Tools bolt onto the end of a robot arm here, and a small circuit board sits behind them. Distances run back from the tool face.

- Tool face to ISO 9409-1-50-4-M6, with the M6 threads from 45° and the 6 mm pin at 0°. Tool screws reach 8.3 mm in.
- Arm: a ring 82 mm across meets the part at 25 mm. It has a 62 mm recess 3.2 mm deep, six M3 threads on a 71 mm circle from 0° for 6 mm of screw, and a 3 mm dowel at 15°, 2.5 mm out. The part must come off from the tool side.
- Board: 51 mm round, underside at 19 mm, four M2.5 screws on a 44 mm circle from 35° that reach up to 4.8 mm in. Its solder side needs 3 mm of room.
- Payload 5 kg; peak twist 54 N m.
- Water must not reach the board from the tool side. 150 a year.

The standard fixes the front: a 63 mm pilot 6.5 mm high, a 31.5 mm bore 6 mm deep, the four M6 and the pin hole. Behind it I turn a 54 mm room for the board, with a 37 mm pocket under the solder side. 8 mm of solid metal stays between pocket and bore, and the M6 threads are blind, so no water gets through there. The outer screw holes lead to the joint with the ring, which needs sealant.

The six M3 × 20 screws go in from the tool side, in wells just outside the pilot. At 1.5 kN each they hold 6 × 1.5 × 35.5 × 0.15 = 48 N m by friction. That is a little under the 54 N m peak, so the dowel has to take the rest. It runs in a slot toward the axis, and a 61.97 mm spigot centres the flange.

The piece is turned from 6061-T6, drilled, tapped, milled for the dowel's slot and anodised, since tools come on and off a bare face.

The model, in CadQuery:

```python
"""Tool flange. The tool face lies at z = -45 and looks toward -z; the brief's distances run from it toward +z."""

import math
import cadquery as cq

LEAD = 0.5  # lead-in chamfer
FIT = 0.03  # play of a pilot in a turned bore, off the shaft
THREADS = {2.5: dict(pitch=0.45, clear=2.9, sink=5), 3: dict(pitch=0.5, clear=3.4, sink=6), 6: dict(pitch=1, clear=6.6, sink=11)}

# outside
DRUM = 82
# housing's inside
NECK_PILOT = 62
DOWEL = (3, 6)
DOWEL_OUT = 2.5

DOWEL_ANGLE = 15
DOWEL_SLOT = 0.6  # beside a close pilot, a dowel's way is a slot this much longer than wide
RECESS = 3  # depth of a centring recess
PCB = 1.6
CLIP_WALL = 0.8
TOOL_RING_LENGTH = 20
TOOL_FACE, TOOL_STEP = -45, 6.5
TOOL_PILOT, TOOL_BORE, TOOL_BORE_DEPTH, TOOL_PIN, TOOL_PIN_DEPTH = 63, 31.5, 6, (6, 12), 7  # ISO 9409-1-50-4-M6
TOOL_SCREWS = dict(size=6, length=14, count=4, pcd=50, start=45)  # ISO 9409-1-50-4-M6
FLANGE_SCREWS = dict(size=3, length=20, count=6, pcd=71, start=0)
TOOL_BOARD, TOOL_BOARD_Z = 51, -26
TOOL_BOARD_SCREWS = dict(size=2.5, length=6, count=4, pcd=44, start=35)
TOOL_POCKET = TOOL_BOARD_SCREWS["pcd"] - 7  # under the board
TOOL_CLIP_SCREW = (2.5, 8)  # the second board screw also holds the harness's clip
ROOT_THICK = 6
ROOT_SINK = 14


def polar(radius, degrees):
    return radius * math.cos(math.radians(degrees)), radius * math.sin(math.radians(degrees))


def sunk_by(size, sink):
    """How far an ISO 10642 head lies under the face, in a countersink of this diameter."""
    return (sink - 2.24 * size) / 2


FLANGE_GRIP = 14
HOLDER_GRIP = ROOT_THICK - sunk_by(TOOL_SCREWS["size"], ROOT_SINK)


def section(*corners):
    """Half section of a turned piece, from corners (diameter, z) or (diameter, z, chamfer)."""
    spots = [cq.Vector(c[0] / 2, c[1], 0) for c in corners]
    points = []
    for k, (corner, spot) in enumerate(zip(corners, spots)):
        if len(corner) == 3:
            for neighbour in (spots[k - 1], spots[(k + 1) % len(spots)]):
                points.append(spot + (neighbour - spot).normalized() * corner[2])
        else:
            points.append(spot)
    return cq.Workplane("XZ").polyline([(p.x, p.y) for p in points]).close()


def ring(screws):
    """Places of a ring of screws."""
    return [polar(screws["pcd"] / 2, screws["start"] + 360 * k / screws["count"]) for k in range(screws["count"])]


def holes(body, places, z, *steps, back=False):
    """Holes of steps (diameter, depth), down from the face at z; back: they go in toward +z."""
    face = cq.Workplane("XY", origin=(0, 0, z))
    for diameter, depth in steps:
        body = body.copyWorkplane(face).pushPoints(places).circle(diameter / 2).cutBlind(depth if back else -depth)
    return body


def tapped(size, bite):
    """Thread and core hole for a screw that goes in by bite."""
    pitch = THREADS[size]["pitch"]
    thread = math.ceil((bite + 1.6 * pitch) * 10) / 10
    return (size, thread), (round(size - pitch, 2), round(thread + 1.7 * pitch, 1))


back, step = -TOOL_RING_LENGTH, TOOL_FACE + TOOL_STEP
pocket, thread = TOOL_POCKET, THREADS[FLANGE_SCREWS["size"]]

flange = section(
    (TOOL_BOARD + 3, back + RECESS, LEAD),
    (NECK_PILOT - FIT, back + RECESS, LEAD),
    (NECK_PILOT - FIT, back),
    (DRUM, back, 1),
    (DRUM, step, 1.5),
    (TOOL_PILOT - FIT, step),
    (TOOL_PILOT - FIT, TOOL_FACE, LEAD),
    (TOOL_BORE, TOOL_FACE, LEAD),
    (TOOL_BORE, TOOL_FACE + TOOL_BORE_DEPTH),
    (0, TOOL_FACE + TOOL_BORE_DEPTH),
    (0, TOOL_BOARD_Z - 5),
    (pocket, TOOL_BOARD_Z - 5),
    (pocket, TOOL_BOARD_Z, 0.3),
    (TOOL_BOARD + 3, TOOL_BOARD_Z),
).revolve(360, (0, 0), (0, 1))

flange = holes(flange, ring(TOOL_SCREWS), TOOL_FACE, *tapped(TOOL_SCREWS["size"], TOOL_SCREWS["length"] - HOLDER_GRIP), back=True)
flange = holes(flange, [polar(TOOL_SCREWS["pcd"] / 2, 0)], TOOL_FACE, (TOOL_PIN[0], TOOL_PIN_DEPTH), back=True)
flange = holes(flange, ring(FLANGE_SCREWS), step, (thread["sink"], back - step - FLANGE_GRIP), (thread["clear"], back - step), back=True)

# It points at the axis, so that the pilot alone centres the piece and the dowel only clocks it.
dowel_width = DOWEL[0] + 0.02
flange = (
    flange.copyWorkplane(cq.Workplane("XY", origin=(0, 0, back)))
    .pushPoints([polar(FLANGE_SCREWS["pcd"] / 2, DOWEL_ANGLE)])
    .slot2D(DOWEL_SLOT + dowel_width, dowel_width, DOWEL_ANGLE)
    .cutBlind(-(DOWEL_OUT + 1))
)

flange = holes(flange, ring(TOOL_BOARD_SCREWS), TOOL_BOARD_Z, *tapped(TOOL_BOARD_SCREWS["size"], TOOL_CLIP_SCREW[1] - 2 * CLIP_WALL - PCB))

result = flange
```
